Design the lever of a toy's knife switch: level is on, thrown up and back is off, and it must stay where it is put. Origin: on the hinge axis, between the lugs; x runs back toward the holder's wall at 3.

Two lugs, each 1.7 thick, have 2.2 mm eyes. Their outward faces are at -5.9 and +5.75. The outer (+) lug carries a 30° cone, 1 high, centred 0.4 ahead of and 4.6 below the axis. Stop pads at x = 2.7 lie 3.4 to 5 below the axis. The holder's rim, at x = 3 and 4.5 above, is the open stop.

The lever carries a brass blade 1 thick, centred at -7.9 and 1.1 below the axis; its root is 2 high, waisted to 1.4, and runs from x = 1.1 to 2.75.

A finger may push with 30 N. Opening should take under 10 N. It snaps in without tools. 100,000 a year.

The lever has to be hinge, latch and insulator at once. Acetal springs well and slides on other plastics, and it can be moulded around the blade's waisted root, which locks it in.

It is a U, 18 wide with bars 3 wide, straddling both lugs. Trunnions of 2 mm, 1.5 long, point inward into the eyes. The outer one is bevelled, so it rides over its lug when the lever is sprung in.

Under each arm a heel reaches 5 down and lands on the stop pads when closed. The outer heel also sits behind the cone. To open, it must spread the U by 0.6, which takes about 6 N sideways; greased, I expect 3 to 4 N at the bar. The front bar is 1.5 thick at its edge and deepens toward the heels, where the bending grows. Thirty newtons on one corner comes close to yield by estimate and needs a test. Two round posts stand on the arms.

The part in FreeCAD (millimetres):

```python
"""Switch handle. The U is the detent's spring: its outer heel spreads it by 0.6, with 6 N, to climb over the cone on the outer lug."""

import math

import FreeCAD as App
import Part
from FreeCAD import Vector

DRAFT = 0.6  # degrees, on moulded walls
LEAD_IN = 0.3
PLATE_FILLET = 0.3
HANDLE_W, HANDLE_L, HANDLE_T, HANDLE_BAR, HANDLE_Y = 18, 10, 1.5, 3, 5.2
HANDLE_CORNER_R, HANDLE_FILLET = 2, 1
HANDLE_POST_D, HANDLE_POST_H = 2.6, 2
PIVOT_OUT = 3
ARM_TOP = 0.5
BAR_DROP = 2
TRUNNION_D = 2
TRUNNION_L = 1.5
TRUNNION_BEVEL = (1.5, 1.3)  # across and along the outer one, which it leads over its lug
HEEL_H, HEEL_FRONT, HEEL_BACK, HEEL_KNEE = 5, 1.2, 2.75, (0.9, -3.1)
BLADE_T, BLADE_H, BLADE_DROP, BLADE_NECK, BLADE_Y = 1, 2, 1.1, 1.4, -2.7
BLADE_FROM = 1.1
BLADE_TO = 6


def rounded_outline(corners):
    """A closed wire from corners (x, y) or (x, y, radius)."""
    points = [Vector(corner[0], corner[1], 0) for corner in corners]
    bends = []
    for i, corner in enumerate(corners):
        p = points[i]
        if len(corner) == 2:
            bends.append((p,))
            continue
        radius = corner[2]
        back = (points[i - 1] - p).normalize()
        ahead = (points[(i + 1) % len(points)] - p).normalize()
        half_angle = back.getAngle(ahead) / 2
        reach = radius / math.tan(half_angle)
        middle = (back + ahead).normalize() * (radius / math.sin(half_angle) - radius)
        bends.append((p + back * reach, p + middle, p + ahead * reach))

    edges = []
    for i, bend in enumerate(bends):
        if len(bend) == 3:
            edges.append(Part.Arc(*bend).toShape())
        edges.append(Part.LineSegment(bend[-1], bends[(i + 1) % len(bends)][0]).toShape())
    return Part.Wire(edges)


def upright_plate(corners, thickness):
    """A plate with its outline in XZ, centred on y = 0."""
    face = Part.Face(rounded_outline(corners))
    face.rotate(Vector(0, 0, 0), Vector(1, 0, 0), 90)
    face.translate(Vector(0, -thickness / 2, 0))
    return face.extrude(Vector(0, thickness, 0))


def blade_outline():
    """Its dovetailed tang is moulded into the handle's inner heel; its tail reaches through the holder's wall and rises between the switch's two contacts inside."""
    def edge(side, tip_r):
        neck, z = side * BLADE_NECK / 2 - BLADE_DROP, side * BLADE_H / 2 - BLADE_DROP
        return [(BLADE_FROM, z, PLATE_FILLET), (HEEL_BACK - BLADE_T / 2, neck, PLATE_FILLET), (HEEL_BACK, z), (BLADE_TO, z, tip_r)]

    return edge(-1, BLADE_H / 2) + edge(1, BLADE_T / 2)[::-1]


def make_switch_blade():
    return upright_plate(blade_outline(), BLADE_T)


outer, inner, nose = HANDLE_W / 2, HANDLE_W / 2 - HANDLE_BAR, PIVOT_OUT - HANDLE_L
bar, under, arm = nose + HANDLE_BAR, ARM_TOP - HANDLE_T, (outer + inner) / 2


def handle_outline(inset):
    """The U, with its walls moved inward by inset."""
    half = [
        (nose + inset, outer - inset, HANDLE_CORNER_R - inset),
        (HEEL_BACK - inset, outer - inset),
        (HEEL_BACK - inset, inner + inset),
        (bar - inset, inner + inset, HANDLE_FILLET + inset),
    ]
    return rounded_outline([*[(x, -y, *radius) for x, y, *radius in half], *half[::-1]])


# the U
outline = handle_outline(0)
foot = handle_outline(HEEL_H * math.tan(math.radians(DRAFT))).translated(Vector(0, 0, -HEEL_H))
handle = Part.Face(outline).extrude(Vector(0, 0, ARM_TOP))
handle = handle.fuse(Part.makeLoft([outline, foot], True, True))

# the underside deepens toward a heel under each arm
handle = handle.cut(upright_plate(
    [(nose, under), (bar, -BAR_DROP), (*HEEL_KNEE, HANDLE_FILLET), (HEEL_FRONT, -HEEL_H), (nose, -HEEL_H)],
    2 * outer,
))

# posts
posts = [Part.makeCylinder(HANDLE_POST_D / 2, HANDLE_POST_H, Vector(0, y, ARM_TOP)) for y in (-arm, arm)]

# trunnions
tip, r = inner - TRUNNION_L, TRUNNION_D / 2
along_y = Vector(0, 1, 0)
trunnion = Part.makeCone(r - LEAD_IN, r, LEAD_IN, Vector(0, tip, 0), along_y)
trunnion = trunnion.fuse(Part.makeCylinder(r, arm - tip - LEAD_IN, Vector(0, tip + LEAD_IN, 0), along_y))
inner_trunnion = trunnion.mirror(Vector(0, 0, 0), along_y)

# the bevel's wedge runs past the trunnion on all sides
across, along = TRUNNION_BEVEL
wedge = Part.Face(Part.makePolygon([
    Vector(r - 2 * across, tip - along, -2 * r),
    Vector(r + across, tip - along, -2 * r),
    Vector(r + across, tip + 2 * along, -2 * r),
    Vector(r - 2 * across, tip - along, -2 * r),
])).extrude(Vector(0, 0, 4 * r))
outer_trunnion = trunnion.cut(wedge)

handle = handle.multiFuse([*posts, inner_trunnion, outer_trunnion]).removeSplitter()
handle = handle.cut(make_switch_blade().translated(Vector(0, BLADE_Y - HANDLE_Y, 0)))

result = handle.removeSplitter()
Part.show(result)
```
